- Main case of a 1U rack power strip, 425 mm long, open at the front. Datum: front plane and horizontal centreline.
- Front plates slide in from the ends: faces 38.5 mm high; tongues 41.4 mm across, from 1.3 to 3.5 mm deep; behind them, rails 1.1 mm wide to 5 mm deep, their outer faces 41.4 mm apart. Skirts 35.6 mm high reach 9 mm deep.
- Sockets 32.4 mm high reach 21.3 mm deep. Live bars in a 27.8 mm wide insulating liner follow, to 32.2 mm. In the same liner, the supply inlet's solder pins reach 38.5 mm deep and its leads about 41 mm.
- End plates are held by ST2.9 tapping screws, 24.5 mm deep and 16.5 mm above and below centre, entering 11 mm.
- An M3 countersunk earth screw, head 5.5 mm, sits flush in the back, 6 mm from one end.
- Rack limits: 44.45 mm high, 50 mm deep.
- Plugs push with 100 N and pull with 50 N; the supply cord's connector pulls with 60 N.
- 30,000 a year.

Tracks and screw seats run the full length, so I put them all in one aluminium 6063-T6 extrusion, sawn, drilled and powder coated. Tracks and earth point are masked.

Height is tight. The opening is 39.1 mm and the track 42 mm across, which leaves 1.15 mm of wall beside it in a 44.3 mm section; elsewhere the wall is 1.5 mm. The track is 2.4 mm deep for a 2.2 mm tongue. Behind it, a hook with a 1.7 mm groove takes each rail, so the sides can spread by only 0.3 mm under a sideways pull.

The screw ports have a 2.3 mm bore for the 2.9 mm thread and are open over 60 degrees, which keeps the section free of enclosed hollows.

The earth screw's countersink is 1.45 mm deep and would almost cut through a 1.5 mm wall. A 10 mm wide land thickens the back to 2.2 mm there. The sides step in to 39 mm at the back.

The part in OpenSCAD (millimetres):

```openscad
// Housing.

$fn = 96;

HEIGHT = 44.3;
DEPTH = 44.4;
LENGTH = 425;
BACK_H = 39;
STEP_FROM = 27;  // depths between which the sides step in
STEP_TO = 33;
FRONT_R = 1;
STEP_R = 4;
BACK_R = 1;
OPENING = 39.1;  // between the lips
WALL = 1.5;  // wall, lips and the track behind them
LIP_T = 1.2;
TRACK = [42, 2.4];
RAIL_W = 1.1;  // the plates' rails run in grooves behind the track, and keep the channel from spreading
RAIL_H = 1.5;
RAIL_PLAY = 0.3;
PORT_Y = 16.5;  // screw ports
PORT_DEPTH = 24.5;
PORT_D = 2.3;
PORT_WALL = 1.3;
PORT_STEM = 2;
PORT_OPEN = 60;
LAND_W = 10;  // thicker strip of the back wall, under the earth screw
LAND_T = 2.2;
EARTH_X = -LENGTH / 2 + 6;
COUNTERSINK = 6.3;
EARTH_HOLE = 3.4;
TONGUE_SPAN = 41.4;

eps = 0.01;

function reversed(list) = [for (i = [len(list) - 1 : -1 : 0]) list[i]];

// Arc of radius r that rounds the corner p between its neighbours a and b.
function corner_arc(a, p, b, r, steps = 16) =
    let (
        u = (a - p) / norm(a - p),
        v = (b - p) / norm(b - p),
        half = acos(u * v) / 2,
        inward = (u + v) / norm(u + v),
        centre = p + inward * r / sin(half),
        middle = atan2(-inward[1], -inward[0]),
        sweep = sign(cross(u, v)) * (90 - half)
    )
    [for (i = [0 : steps])
        let (angle = middle + sweep * (1 - 2 * i / steps))
        centre + r * [cos(angle), sin(angle)]];

// Corners of the upper side, from the front to the back: (y, z).
function side_line(height, front) =
    let (step = (HEIGHT - BACK_H) / 2)
    [
        [height / 2, -front],
        [height / 2, -STEP_FROM],
        [height / 2 - step, -STEP_TO],
        [height / 2 - step, -DEPTH]
    ];

// The rounded outline of the channel, in (y, z).
module housing_outline() {
    side = side_line(HEIGHT, 0);
    side_r = [FRONT_R, STEP_R, STEP_R, BACK_R];
    corners = concat([for (p = side) [-p[0], p[1]]], reversed(side));
    radii = concat(side_r, reversed(side_r));
    n = len(corners);
    polygon([
        for (i = [0 : n - 1])
            each corner_arc(corners[(i + n - 1) % n], corners[i], corners[(i + 1) % n], radii[i])
    ]);
}

// Extrudes a profile drawn in (y, z) over the length of the channel.
module extrude_profile() {
    translate([-LENGTH / 2, 0, 0])
        rotate([90, 0, 90])
            linear_extrude(LENGTH)
                children();
}

// Section of an open channel with a hooked track behind each lip and two screw ports.
module channel_profile() {
    inner = HEIGHT / 2 - WALL;
    mouth = (PORT_WALL + PORT_D) * tan(PORT_OPEN / 2);
    groove = TONGUE_SPAN / 2 - RAIL_W - RAIL_PLAY;
    ledge = -LIP_T - TRACK[1];
    land_foot = LAND_W / 2 + (LAND_T - WALL) + eps;

    difference() {
        union() {
            difference() {
                housing_outline();
                offset(r = -WALL) housing_outline();
                square([OPENING, 3 * WALL], center = true);
                translate([0, -LIP_T - TRACK[1] / 2]) square(TRACK, center = true);
            }

            // land
            polygon([
                [-land_foot, -DEPTH + WALL - eps],
                [land_foot, -DEPTH + WALL - eps],
                [LAND_W / 2, -DEPTH + LAND_T],
                [-LAND_W / 2, -DEPTH + LAND_T]
            ]);

            for (s = [1, -1]) {
                // hook
                translate([s * (groove - LIP_T + HEIGHT / 2) / 2, ledge - (RAIL_H + LIP_T) / 2])
                    offset(r = 0.4) offset(delta = -0.4)
                        square([HEIGHT / 2 - groove + LIP_T, RAIL_H + LIP_T], center = true);
                // stem
                translate([s * (inner + eps + PORT_Y) / 2, -PORT_DEPTH])
                    square([inner + eps - PORT_Y, PORT_STEM], center = true);
                // port
                translate([s * PORT_Y, -PORT_DEPTH]) circle(d = PORT_D + 2 * PORT_WALL);
            }
        }

        for (s = [1, -1]) {
            // rail groove
            translate([s * (groove + TRACK[0] / 2) / 2, ledge])
                square([TRACK[0] / 2 - groove, 2 * RAIL_H], center = true);
            // bore and slit
            translate([s * PORT_Y, -PORT_DEPTH]) {
                circle(d = PORT_D);
                polygon([[0, 0], [-mouth, -PORT_WALL - PORT_D], [mouth, -PORT_WALL - PORT_D]]);
            }
        }
    }
}

// Countersunk hole for the earth screw, from the back.
module earth_hole() {
    translate([EARTH_X, 0, -DEPTH - eps]) {
        cylinder(d = EARTH_HOLE, h = LAND_T + 1 + eps);
        cylinder(r1 = COUNTERSINK / 2 + eps, r2 = 0, h = COUNTERSINK / 2 + eps);
    }
}

module housing() {
    difference() {
        extrude_profile() channel_profile();
        earth_hole();
    }
}

housing();
```
